An operator's panel is needed for the side of a driverless truck. It sits behind a window in the shell and holds four bought controls.

Datum: the window's centre, x to the rear, y up.

- Window: 70 x 42 mm, in a 2 mm steel wall.
- Two M3 studs on the wall's inner face, at y = ±30 mm.
- Free flat wall inside: from x = -42 to 48 mm, and 45 mm up and down.
- Battery gauge: 22 mm body that snaps into a 2 mm sheet, 26 mm bezel.
- Key switch: 16 mm thread, 19 mm bezel, 20 mm nut.
- Two push buttons: 10 mm thread, 13 mm bezel, 14 mm nut. They must not be pressed together by mistake.
- All bezels must show within the window.
- Hand forces only, indoors. 100 sets a year.

The gauge's snap barbs ask for 2 mm sheet, and that is stiff enough for a key and buttons. A push moves the panel away from the wall, so it is the studs that carry it, 60 mm apart, and not the window's edges. The panel is laser cut from DC01 and powder coated.

At 80 x 74 mm it laps the window by 5 mm at the ends and 16 mm above and below, where the studs are. Two 3.4 mm holes at y = ±30 take them, so no screw shows outside.

The controls stand in a row along the window. The gauge hole, 22.3 mm, is at x = -20, the 16.2 mm key hole at x = 7, and the two 10.2 mm button holes at x = 26, one above the other. Gauge and key bezels are then 4.5 mm apart, and the key's nut clears the buttons' nuts by 4.5 mm. The buttons are 20 mm apart, which leaves 7 mm between their bezels. The outermost bezels end at -33 and 32.5 mm, inside the window's ±35.

The part in FreeCAD (millimetres):

```python
"""Side panel."""

import FreeCAD as App
import Part
from FreeCAD import Vector

PANEL_OPENING = (70, 42)
PANEL_STUDS = 60
GAUGE_AT, GAUGE_D, KEY_AT, BUTTONS_AT = (-20, 0), 22, (7, 0), ((26, 10), (26, -10))
FITTING_T = 2
CLEAR = {3: 3.4, 4: 4.5, 5: 5.5, 6: 6.6, 8: 9}
SIDES = (1, -1)

width, height = PANEL_OPENING[0] + 10, PANEL_STUDS + 14
panel = Part.makeBox(width, height, FITTING_T, Vector(-width / 2, -height / 2, -FITTING_T))
corners = [e for e in panel.Edges if abs(e.Vertexes[0].Z - e.Vertexes[-1].Z) > FITTING_T / 2]
panel = panel.makeFillet(4, corners)

cutters = []
for d, holes in ((GAUGE_D + 0.3, [GAUGE_AT]), (16.2, [KEY_AT]), (10.2, BUTTONS_AT), (CLEAR[3], [(0, s * PANEL_STUDS / 2) for s in SIDES])):
    for x, y in holes:
        cutters.append(Part.makeCylinder(d / 2, FITTING_T + 2, Vector(x, y, -FITTING_T - 1)))
panel = panel.cut(cutters)

result = panel
Part.show(result)
```
